Under the tail end of a drone's foam centre body, the joint of the tail boom is open to view and to the airstream, and it needs a fairing. Take the boom's axis as height zero and y as the distance aft of the nose tip. The joint is a tube 18.5 to 20 mm across. A collar plate at y 331 to 333 reaches 23.5 mm below the axis, and a 2 mm plywood prong comes in from the front, its lower edge 31 mm below the axis at y 300. A hand-turned ring nut starts at y 345. Along its middle, the foam's underside is 26 mm below the axis at y 310 and 14 mm at y 344; it curves up to the sides, and 12 mm out from the middle at y 341 it is only 8.5 mm below. A foam pylon meets it from below, and the pylon's tail edge, at about y 312, hides the front of the prong. The cover carries only air load and handling, in full sun. Yearly need: 3,000.

Nothing heavy bears on this cover, so sun and shape decide it. ASA keeps its surface outdoors, and an open-topped shell comes out of a simple injection mould.

It is 44 mm long and 26 mm wide, with side walls that lean in by 2° to release. They are about 1.25 mm thick from y 311 to 330 and grow to about 2 mm towards the front and 1.6 mm towards the tail. At both ends the belly reaches nearly 3 mm and may show slight sink marks. The rim lies 12 mm below the boom's axis, up inside the foam over its whole length, so that the walls have foam beside them to be glued to. Towards the tail the foam curves up to the sides, and a cover still 24 mm wide at y 341 would leave a slot there, 3.5 mm high, with nothing to glue to. So the cover narrows to 24, 14 and 9 mm at y 330, 341 and 344. That keeps the rim inside the foam, but only by about 1 mm, so its upper edge is glued to the pocket's roof as well. The foam's designer is asked to give the pocket the same widths. The belly is deepest, 37 mm below the axis, at y 311 and rises aft, but still clears the collar.

The prong would run into the front wall, so that wall has a notch, 2.8 mm wide at the rim and reaching 1 mm below the prong. The cover stops at y 344, 1 mm ahead of the ring nut, which stays free to turn.

The part in CadQuery (millimetres):

```python
"""Socket cover, drawn where it sits in the aircraft: y runs aft from the nose tip, z up from the feet, and the boom's axis is at z = 206."""

import math
import cadquery as cq

SKIN_DRAFT, DRAFT = 2, 1
COVER_Z = 194
SOCKET_COVER = [(y, w, low, COVER_Z, 200, 4, 4) for y, w, low in ((300, 5, 180), (303, 10, 172), (311, 13, 169), (330, 12, 175), (341, 7, 180), (344, 4.5, 185))]  # the tail narrows, to keep its rim inside the foam
PLY = 2
SHELL_WALL = 1.25


def curve(rows, sizes):
    """Gives the row at any share 0..1 of a smooth curve through rows that never overshoots them; the first `sizes` columns after the station set the pace."""
    steps = [math.hypot(b[0] - a[0], max(abs(v - u) for u, v in zip(a[1 : sizes + 1], b[1 : sizes + 1]))) for a, b in zip(rows, rows[1:])]
    rates = [[(v - u) / h for u, v in zip(a, b)] for a, b, h in zip(rows, rows[1:], steps)]
    slopes = [rates[0], *([2 * p * q / (p + q) if p * q > 0 else 0 for p, q in zip(a, b)] for a, b in zip(rates, rates[1:])), rates[-1]]

    def row(share):
        s, k = share * sum(steps), 0
        while k < len(steps) - 1 and s > steps[k]:
            s, k = s - steps[k], k + 1
        t, h = s / steps[k], steps[k]
        return tuple((1 + 2 * t) * (1 - t) ** 2 * a + t * (1 - t) ** 2 * h * p + t * t * (3 - 2 * t) * b + t * t * (t - 1) * h * q for a, b, p, q in zip(rows[k], rows[k + 1], slopes[k], slopes[k + 1]))

    return row


def even(rows, count, sizes=4):
    row = curve(rows, sizes)
    return [row(k / (count - 1)) for k in range(count)]


def row_at(rows, station, sizes=4):
    row, low, high = curve(rows, sizes), 0, 1
    for _ in range(40):
        low, high = ((low + high) / 2, high) if row((low + high) / 2)[0] < station else (low, (low + high) / 2)
    return row(low)


def inset(rows, wall, first, last):
    """Rows of the room inside a wall, from station first to last."""
    out = []
    for y in [first, *(r[0] for r in rows if first + 2 < r[0] < last - 2), last]:
        here, before, after = (row_at(rows, y + step) for step in (0, -1, 1))
        w, low, _, top = (wall * math.hypot(1, (after[i] - before[i]) / (after[0] - before[0])) for i in (1, 2, 3, 4))
        out.append((y, here[1] - w, here[2] + low, here[3], here[4] - top, *here[5:]))
    return out


def hoop(row, side):
    """A body's section across y: two halves that meet at the widest line and lean in from there for draft. side 1 or -1 keeps one half."""
    y, w, low, mid, top, n_low, n_top = row
    lean = math.tan(math.radians(SKIN_DRAFT))

    def point(angle):
        c, s = math.cos(math.radians(angle)), math.sin(math.radians(angle))
        h, n = (top - mid, n_top) if s > 0 else (mid - low, n_low)
        r = (abs(c) ** n + abs(s) ** n) ** (-1 / n)
        u, v = r * c, r * s
        return cq.Vector(u * (w - lean * h * abs(v)), y, mid + v * h)

    edges = []
    for start, way in ((0, 1), (180, -1)):
        points = [point(start + 180 * k / 16) for k in range(17)]
        ends = [
            cq.Vector(-way * lean, 0, way) * ((points[1] - points[0]).Length * 0.98),
            cq.Vector(-way * lean, 0, -way) * ((points[-1] - points[-2]).Length * 0.98),
        ]
        edges.append(cq.Edge.makeSpline(points, tangents=ends, parameters=list(range(17)), scale=False))
    if side:
        half = edges[side < 0]
        edges = [half, cq.Edge.makeLine(half.endPoint(), half.startPoint())]
    return cq.Wire.assembleEdges(edges)


def drafted_body(rows, z, side=0, count=16):
    """A smooth solid along y through rows (y, half width, bottom, widest line, top, fullness below, fullness above), parted at height z; its flat ends lean in from there as its sides do."""
    first, last, lean = rows[0][0] + 0.05, rows[-1][0] - 0.05, 40 * math.tan(math.radians(DRAFT))
    ends = [(first + lean, z - 40), (last - lean, z - 40), (last, z), (last - lean, z + 40), (first + lean, z + 40), (first, z)]
    body = cq.Solid.makeLoft([hoop(row, side) for row in even(rows, count)])
    return cq.Workplane(obj=body).intersect(cq.Workplane("YZ").polyline(ends).close().extrude(40, both=True))


def socket_cover_room():
    """With a notch in its hidden front for the plywood prong."""
    notch = (
        cq.Workplane("XY", origin=(0, (297 + 306) / 2, COVER_Z + 1))
        .rect(PLY + 2 * 0.4, 306 - 297)
        .extrude(174 - (COVER_Z + 1), taper=0.6)
    )
    return drafted_body(inset(SOCKET_COVER, SHELL_WALL, 301.6, 342.4), COVER_Z, count=14).union(notch)


result = drafted_body(SOCKET_COVER, COVER_Z, -1, 14).cut(socket_cover_room())
```
